Design a small wheel that turns a magnet above an angle chip, driven by a pinion on a motor's shaft. Heights in mm start at the chip's face.

The pinion is of brass and has 18 teeth of module 0.4, 20°, from 0.9 to 2.5, and is 8 across; above that its hub is 5.6 across. Its axis is 7.6 away. The wheel must make nine turns for the pinion's ten.

A fixed steel axle, 2 across, comes down from above and ends at 2.7 with a chamfer of 0.2. The space round it is 10 across up to 3.6, then 5.6 across up to 6.1. Nothing below may touch the chip, yet the wheel must not drop off; the pinion is fitted after it.

The magnet is a disc 4 across and 1.5 thick, its lower face at 0.9. The load is friction alone, at about 1,900 rpm. 10,000 a year.

Nine turns for ten asks for 20 teeth. Acetal runs on steel and brass with little friction and needs no oil near the chip, and at this volume moulding can close the plastic round the magnet without glue.

The magnet lies within the toothed part, on a lip 0.4 mm thick with a 3 mm window, so the chip sees it directly. The lip ends 0.5 mm above the chip.

A flange 9 mm across and 0.7 mm thick lies 0.1 mm above the pinion's teeth. It can drop only onto them, so the pinion holds the wheel up and no clip is needed. The mould parts and is gated at this flange's rim.

The hub rises to 5.5 mm overall and gives 3.1 mm of guidance on the axle, in a 2.2 mm bore. The teeth are thinned by 0.07 mm and cut deeper than standard, so that moulding errors do not jam the mesh.

The part in FreeCAD (millimetres):

```python
"""Encoder wheel. Its height 0 is the lip's lower face, 0.5 above the chip's face."""

import FreeCAD as App
import Part
from FreeCAD import Vector
from math import acos, asin, cos, degrees, pi, radians, sin, sqrt, tan

BREAK = 0.2
MODULE = 0.4
PRESSURE_ANGLE = 20
WHEEL_TEETH = 20
MOULDED_BACKLASH = 0.07
MOULDED_DEDENDUM = 1.4
PINION_W = 1.6
WHEEL_H, WHEEL_HUB_D, WHEEL_BORE, WHEEL_PLAY = 5.5, 4.6, 2.2, 0.1
TARGET_D, TARGET_H, TARGET_LIP, TARGET_WINDOW = 4, 1.5, 0.4, 3  # diametral magnet, moulded in behind a lip
KEEPER_D, KEEPER_T = 9, 0.7  # the wheel's flange lies over the pinion's teeth, which keep it on its axle
ROOT_FILLET, HUB_FILLET = 0.15, 0.3
WHEEL_W = TARGET_LIP + PINION_W + WHEEL_PLAY


def polar(radius, angle):
    return Vector(radius * cos(radians(angle)), radius * sin(radians(angle)), 0)


def spaced(count, first=0):
    return [first + k * 360 / count for k in range(count)]


def moulded_teeth(teeth):
    """Involute teeth, the first along +x."""
    alpha, pitch_r = radians(PRESSURE_ANGLE), MODULE * teeth / 2
    base_r, tip_r, root_r = pitch_r * cos(alpha), pitch_r + MODULE, pitch_r - MODULE * MOULDED_DEDENDUM
    thickness = MODULE * pi / 2 - MOULDED_BACKLASH

    def half(radius):
        roll = acos(min(base_r / radius, 1))
        return degrees(thickness / 2 / pitch_r + tan(alpha) - alpha - tan(roll) + roll)

    step, foot = 360 / teeth, half(base_r)
    radii = [base_r + (tip_r - base_r) * (k / 4) ** 1.5 for k in range(5)]

    # The root fillets touch the root circle and the radial part of the flanks
    centre_r = root_r + ROOT_FILLET
    root_end = foot + degrees(asin(ROOT_FILLET / centre_r))
    flank_r = sqrt(centre_r ** 2 - ROOT_FILLET ** 2)

    def tooth_side(at, side):
        """Edges of one side of a tooth, from the root to the tip."""
        start, end = polar(root_r, at + side * root_end), polar(flank_r, at + side * foot)
        centre = polar(centre_r, at + side * root_end)
        outward = (start - centre) + (end - centre)
        middle = centre + outward * (ROOT_FILLET / outward.Length)
        flank = Part.BSplineCurve()
        flank.interpolate([polar(r, at + side * half(r)) for r in radii])
        return [
            Part.Arc(start, middle, end).toShape(),
            Part.LineSegment(end, polar(base_r, at + side * foot)).toShape(),
            flank.toShape(),
        ]

    edges = []
    for at in spaced(teeth):
        edges += tooth_side(at, -1)
        edges.append(Part.Arc(*(polar(tip_r, at + side * half(tip_r)) for side in (-1, 0, 1))).toShape())
        edges += reversed(tooth_side(at, 1))
        edges.append(Part.Arc(*(polar(root_r, at + a) for a in (root_end, step / 2, step - root_end))).toShape())
    return Part.Face(Part.Wire(edges))


def make_encoder_magnet():
    magnet = Part.makeCylinder(TARGET_D / 2, TARGET_H)
    return magnet.makeFillet(BREAK, [e for e in magnet.Edges if isinstance(e.Curve, Part.Circle)])


part = moulded_teeth(WHEEL_TEETH).extrude(Vector(0, 0, WHEEL_W))
part = part.fuse(Part.makeCylinder(KEEPER_D / 2, KEEPER_T, Vector(0, 0, WHEEL_W))).removeSplitter()
part = part.fuse(Part.makeCylinder(WHEEL_HUB_D / 2, WHEEL_H)).removeSplitter()

# Where the hub rises from the flange
hub_edges = [
    e for e in part.Edges
    if isinstance(e.Curve, Part.Circle)
    and abs(e.Curve.Radius - WHEEL_HUB_D / 2) < 1e-4
    and abs(e.CenterOfMass.z - WHEEL_W - KEEPER_T) < 1e-4
]
part = part.makeFillet(HUB_FILLET, hub_edges)

part = part.cut(Part.makeCylinder(TARGET_WINDOW / 2, TARGET_LIP))
part = part.cut(make_encoder_magnet().translated(Vector(0, 0, TARGET_LIP)))
part = part.cut(Part.makeCylinder(WHEEL_BORE / 2, WHEEL_H))

result = part.removeSplitter()
Part.show(result)
```
